Your part closes the top of a robot stand, carries the arm and serves as a fixture surface around it. A controller stands open below.

Work from the plate's centre. Four posts offer M10 threads on a 404 mm square; the frame is 454 mm square outside. The arm stands on a 195 mm square steel adapter, held by four M6 screws on a 100 mm square. They come from above and reach 10 mm below the adapter.

Users want M6 fixing points at 25 mm pitch wherever the adapter leaves room. Floor anchors lie at y = ±255 mm, and a 14 mm drill must pass the plate plumb to reach them.

At an emergency stop the arm puts about 300 N m of tilt and 200 N m of twist into the plate. We build 1,000 stands a year.

Drilling for the anchors limits the plate to 248 mm from the centre in y. I make it 480 mm square, which ends at 240 and overhangs the frame by 13 mm.

Half of the tilt, 150 N m, bends each side. If only the adapter's 195 mm width of a 10 mm plate worked, the stress would be 6 × 150 / (0.195 × 0.01²) = 46 MPa, or about 60 MPa with a row of holes taken out. That is modest for 6061-T6, which also taps well and keeps weight off the top of the stand.

The outline is laser cut, and the holes are drilled and tapped. The grid's threads are blind, 6 mm deep, so that no screw or chip falls on the controller. The drill's tip leaves 0.8 mm of metal.

Grid holes are left out under the adapter and at the corner screws. The adapter's four threads go through, to use all 10 mm. The M10 corner screws are countersunk to keep the surface clear.

CAD program (FreeCAD, mm):

```python
"""Top plate."""

import math
import FreeCAD as App
import Part
from FreeCAD import Vector

ADAPTER_W = 195
STAND_W = 454
TUBE_W = 50
TOP_W, TOP_T, TOP_GRID, GRID_DEPTH = 480, 10, 25, 6  # the grid's holes are blind, so that nothing falls on the control box
PITCH = {2: 0.4, 2.5: 0.45, 3: 0.5, 4: 0.7, 5: 0.8, 6: 1, 8: 1.25, 10: 1.5, 12: 1.75}
CLEAR = {2.5: 2.9, 3: 3.4, 4: 4.5, 5: 5.5, 6: 6.6, 8: 9, 10: 11, 12: 14}
SUNK_HEAD = 2.24


def square_of(side, z=0.0):
    return [Vector(x * side / 2, y * side / 2, z) for x, y in ((1, 1), (-1, 1), (-1, -1), (1, -1))]


def drilled(places, cutter):
    """Copies of a hole's cutter, one at each place."""
    return [cutter.translated(place) for place in places]


def tapped(places, m, depth, through=False):
    r, top = m / 2, 0.2
    if through:
        end = depth + 0.3
        return drilled(places, Part.makeCylinder(r, end + top, Vector(0, 0, -end)))
    core = (m - PITCH[m]) / 2
    drill_depth = depth + 1.5 * PITCH[m] + 0.2  # how deep the drill of a blind hole goes at its full diameter
    thread = Part.makeCylinder(r, depth + top, Vector(0, 0, -depth))
    bore = Part.makeCylinder(core, drill_depth - depth, Vector(0, 0, -drill_depth))
    tip = Part.makeCone(0, core, 0.6 * core, Vector(0, 0, -drill_depth - 0.6 * core))
    return drilled(places, thread.multiFuse([bore, tip]).removeSplitter())


def sunk(places, m, t):
    r, sink, top, end = CLEAR[m] / 2, m * SUNK_HEAD, 0.2, t + 0.3
    neck = r - sink / 2
    shank = Part.makeCylinder(r, end + neck, Vector(0, 0, -end))
    head = Part.makeCone(r, sink / 2 + top, top - neck, Vector(0, 0, neck))
    return drilled(places, shank.fuse(head).removeSplitter())


POST_AT = STAND_W - TUBE_W  # side of the square on which the posts stand
ADAPTER_SCREWS = 4 * TOP_GRID


def top_plate_holes():
    """The grid leaves out the corner screws' places, and under the adapter plate all but its four screws."""
    rows = [k * TOP_GRID for k in range(-(TOP_W // TOP_GRID // 2), TOP_W // TOP_GRID // 2 + 1)]
    grid = [Vector(x, y, TOP_T) for x in rows for y in rows
            if max(abs(x), abs(y)) > ADAPTER_W / 2 + 6 and math.dist((abs(x), abs(y)), (POST_AT / 2, POST_AT / 2)) > TOP_GRID / 2]
    return [*tapped(grid, 6, GRID_DEPTH), *tapped(square_of(ADAPTER_SCREWS, TOP_T), 6, TOP_T, True), *sunk(square_of(POST_AT, TOP_T), 10, TOP_T)]


w = TOP_W
h = TOP_W
t = TOP_T
corner = 5
holes = top_plate_holes()

plate = Part.makeBox(w, h, t, Vector(-w / 2, -h / 2, 0))
plate = plate.makeFillet(corner, [e for e in plate.Edges if e.BoundBox.ZLength > t / 2])

result = plate.cut(holes)
Part.show(result)
```
